A robot car's wheel hangs on this shaft, outside its gearbox. Levels in mm from the gearbox's seam, outward positive.

- Wheel socket: 5.37 round with flats 3.57 apart, pressed on, from 11.9 to 19.6. An M2 screw enters the outer end by 4.4.
- Load: 20 N across the shaft at level 35.3, turning at 200 rpm; 80 N in a knock; torque 0.078 N m.
- Bearings: bore 5.5 from 7.4 to 11.4, and bore 3.1 from −5.55 to −9.4. Their inner faces take thrust.
- Nylon gear: bore 4.56, from 3.6 to 6.4, fitted from the inner end. It must not slip.
- Another gear's teeth pass 2.7 from the axis, between 1.0 and 3.0.
- The car's bracket lies at −9.4; the shaft may not reach past its face.
- 200,000 a year.

The flats' root, at 11.7, decides the material: 20 × (35.3 − 11.7) / 9.96 mm³ = 47 MPa, reversed each turn, and 190 MPa in a knock. A plastic shaft would tire. C10C steel takes both, and it can be cold headed, which at 200,000 a year beats turning.

The diameters step for heading and for fitting. A 3.0 mm tail runs in the inner bearing. A 4.4 mm waist lets the gear slide over it and clears the passing teeth by 0.5 mm. A 4.6 mm seat is knurled to drive the gear. A 7.2 mm shoulder stops the gear on one side and takes thrust on the other, and a 5.4 mm journal follows.

Each thrust face has 0.15 mm of play. The tail ends at −9.05, so with its play taken up it stays 0.2 mm short of the bracket's face, which is in hand for tolerances. If it ended at −9.25 it would be flush there, and a tail made 0.1 mm too long would reach 0.1 mm past the face and rub on the bracket.

The inner corners have 0.2 mm fillets. The M2 thread is 5.2 mm deep, and its drill stops short of the flats' root. Nickel plating keeps off rust.

The model, in CadQuery:

```python
"""Output shaft."""

import cadquery as cq

BOX_T = 18.8
HALF_T = BOX_T / 2
WALL = 1.2
FLOOR = HALF_T - WALL
LINER_FLANGE_T = 0.8
AXLE_BOSS_H = 2.0
END_PLAY, LEAD_IN, BORE_LEAD = 0.15, 0.3, 0.15
OUTPUT_WHEEL = (3.6, 6.4)
SHAFT_D, SHAFT_FLATS, FLATS_L, SHOULDER_D = 5.4, 3.6, 7.9, 7.2
FLATS_FROM = HALF_T + AXLE_BOSS_H + 0.3
SHAFT_END = FLATS_FROM + FLATS_L
SHOULDER_FACE = FLOOR - LINER_FLANGE_T - END_PLAY
GEAR_SEAT_D, WAIST_D, TAIL_D, TAIL_SHOULDER, SHAFT_FILLET = 4.6, 4.4, 3.0, -5.4, 0.2  # the gear's seat is knurled
TAIL_ROOM = 0.2  # left before the car's bracket once the play is taken up, for tolerances
TAIL_END = END_PLAY + TAIL_ROOM - HALF_T
WHEEL_SCREW_D = 2
WHEEL_TAP_DEPTH = 5.2
WHEEL_DRILL_D = 1.6
WHEEL_DRILL_DEPTH = 6.4


def turned(points, rounds=()):
    """A solid of revolution about z from (radius, z) corners; rounds: (index, radius) of those that are rounded."""
    section = cq.Sketch().polygon([*points, points[0]])
    for index, radius in rounds:
        corner = cq.selectors.NearestToPointSelector((*points[index], 0))
        section = section.reset().vertices(corner).fillet(radius)
    return cq.Workplane("XZ").placeSketch(section.reset()).revolve(360, (0, 0, 0), (0, 1, 0))


def shaft_profile():
    """The output shaft's half section before its flats: tail, waist, the gear's seat, shoulder and journal."""
    tail, waist, gear, shoulder, journal = (d / 2 for d in (TAIL_D, WAIST_D, GEAR_SEAT_D, SHOULDER_D, SHAFT_D))
    low, high = OUTPUT_WHEEL
    return [(0, TAIL_END), (tail - LEAD_IN, TAIL_END), (tail, TAIL_END + LEAD_IN), (tail, TAIL_SHOULDER), (waist, TAIL_SHOULDER),
            (waist, low - LEAD_IN), (gear, low), (gear, high), (shoulder, high), (shoulder, SHOULDER_FACE), (journal, SHOULDER_FACE),
            (journal, SHAFT_END - LEAD_IN), (journal - LEAD_IN, SHAFT_END), (0, SHAFT_END)]


def make_output_shaft():
    shaft = turned(shaft_profile(), rounds=[(corner, SHAFT_FILLET) for corner in (3, 7, 8, 9, 10)])
    flats = (
        cq.Workplane("XZ")
        .pushPoints([(side * (SHAFT_FLATS + SHAFT_D) / 2, FLATS_FROM + FLATS_L) for side in (1, -1)])
        .rect(SHAFT_D, 2 * FLATS_L)
        .extrude(SHAFT_D, both=True)
        .edges("|Y")
        .fillet(SHAFT_FILLET)
    )
    screw_r, drill_r, thread_end, floor = WHEEL_SCREW_D / 2, WHEEL_DRILL_D / 2, SHAFT_END - WHEEL_TAP_DEPTH, SHAFT_END - WHEEL_DRILL_DEPTH
    bore = turned([(0, floor - 0.3 * WHEEL_DRILL_D), (drill_r, floor), (drill_r, thread_end), (screw_r, thread_end),
                   (screw_r, SHAFT_END - BORE_LEAD), (screw_r + BORE_LEAD, SHAFT_END), (0, SHAFT_END)])
    return shaft.cut(flats).cut(bore)


result = make_output_shaft()
```
